We need the arm that carries one leg of the body's upper frame out from a chassis rail. Eight per sweeper, 800 a year.

Datum: the axis of the M8 screw that holds the leg's foot, at the height of the rail's top.
- Rail: steel box, 38.1 wide, its outer face 81 inboard.
- Foot: 6.35 thick and 32 wide, clamped from above by one M8 × 16 screw. A 6.6 mm hole through it, 33.4 outboard, drains the leg and must stay open below.
- Leg: 25.4 square, its middle 33.4 outboard. Its outer face, at 46, is the limit; the body skin is bonded there.
- At six places a 1.5 mm steel floor lies level with the rail's top, with a 10 mm hole on the datum.

Each leg presses down with 80 N at rest; allow 300 N for road shocks. It gets splashed. There is no room for a loose nut below.

The arm joins a steel rail, so it is S235 plate, laser-cut and welded on. The screw can't have a nut, so the plate itself is tapped. 7.94 mm gives the M8 thread about one diameter of length, and the screw's tip stands 1.7 mm proud, through the floor's hole.

The leg stands 114 mm outside the rail's face. 300 N there makes 34 Nm. Across 48 × 7.94 mm that is 68 MPa, well under the 235 MPa yield.

The plate is 153 mm long. It laps 29 mm onto the rail, which leaves a ledge for the weld, and stops 3 mm short of the leg's outer face to stay clear of the skin's adhesive. At 48 mm wide it supports the whole width of the foot. A plain rectangle with 4 mm corners and two holes on its long axis fits left and right alike. The thread is masked when the welded chassis is powder-coated.

With the screw's hole alone, the plate would cover the foot's drain hole completely, and water would stand in the leg. So it has a second hole, 10 mm and plain, on its long axis 33.4 mm outboard of the first. That clears the 6.6 mm drain by 1.7 mm all round and leaves 4.7 mm of steel at the plate's end. It costs no strength where the plate bends most, at the rail. At the six places with a floor, the drain stays shut until the floor has the same hole under it: its designer is asked for 10 mm, 33.4 mm outboard of the hole on the datum.

The model, in FreeCAD:

```python
"""Outrigger."""

import FreeCAD as App
import Part
from FreeCAD import Vector

SKIN = 1.9
HEAVY = 7.94
HALF = 480
BOND = 2
RAIL_X = 330
TUBE = 25.4
FOOT_X = 430
DRAIN = 10  # clears the 6.6 hole in the leg's foot

INSIDE = HALF - SKIN
LEG_X = INSIDE - BOND
LEG_MID = LEG_X - TUBE / 2


def plate(u0, u1, v0, v1, r, t, *drilled):
    """A flat piece; drilled: (spots, diameter)."""
    piece = Part.makeBox(u1 - u0, v1 - v0, t, Vector(u0, v0, 0))
    piece = piece.makeFillet(r, [e for e in piece.Edges if e.BoundBox.ZLength > t / 2])
    for spots, d in drilled:
        for x, y in spots:
            piece = piece.cut(Part.makeCylinder(d / 2, t + 2, Vector(x, y, -1)))
    return piece


def make_outrigger():
    """Tapped for the foot's screw; the outer hole drains the leg."""
    return plate(RAIL_X - 10 - FOOT_X, LEG_X - FOOT_X - 3, -24, 24, 4, HEAVY, ([(0, 0)], 8), ([(LEG_MID - FOOT_X, 0)], DRAIN))


result = make_outrigger()
Part.show(result)
```
